Two flat aluminium fingers grip a tray from both sides, and bare metal would slip on it.
- Each finger's inner face is 251 mm long and 84 mm high. The datum is its tip end.
- The tray is 350 mm wide, up to 80 mm high, 7 kg, dusty and below 60 °C. It reaches from the tip end to 240 mm back.
- A switch reports "tray held" when the bare finger faces are 366 mm apart, so the part must make up the difference.
- Clamping force: 311 N on each side, from air and a spring together.
- Friction alone should be able to carry the tray.
- Some grease may get on it.
- 800 a year, replaceable when worn.

The switch point sets the thickness: (366 − 350) / 2 = 8 mm on each finger. Rubber grips a dusty tray far better than metal. Even at a friction of 0.3 the two dusty pads hold 2 × 311 × 0.3 = 187 N, and the tray weighs 69 N. It needs a friction of 69 / (2 × 311) = 0.11, and a film of grease can take rubber below that, so a greasy pad must be wiped clean before it carries a tray. I take NBR, since it stands grease and 60 °C is no trouble for it.

The pad is 210 × 80 mm with 4 mm corner radii. That leaves 2 mm of finger above and below and 5 mm at the tip, so no rubber edge hangs over. Pressure is only 311 N on 16,800 mm², about 0.019 MPa, so the pad hardly compresses and the switch point stays put.

A plain outline in sheet rubber needs only a steel-rule die, where moulding would need a tool. It is glued on, and a worn pad can be peeled off.

The model, in CadQuery:

```python
"""Jaw pad, where it lies on its finger: the finger's tip end is at x = 325, its inner face at y = 208 and its mid-height at z = 0."""

import cadquery as cq

FINGER_INNER = 208
PAD_THICKNESS = 8
U0, U1, V0, V1, R = 110, 320, -40, 40, 4

result = (
    cq.Workplane("XY")
    .box(U1 - U0, PAD_THICKNESS, V1 - V0)
    .edges("|Y")
    .fillet(R)
    .translate(((U0 + U1) / 2, FINGER_INNER - PAD_THICKNESS / 2, (V0 + V1) / 2))
)
```
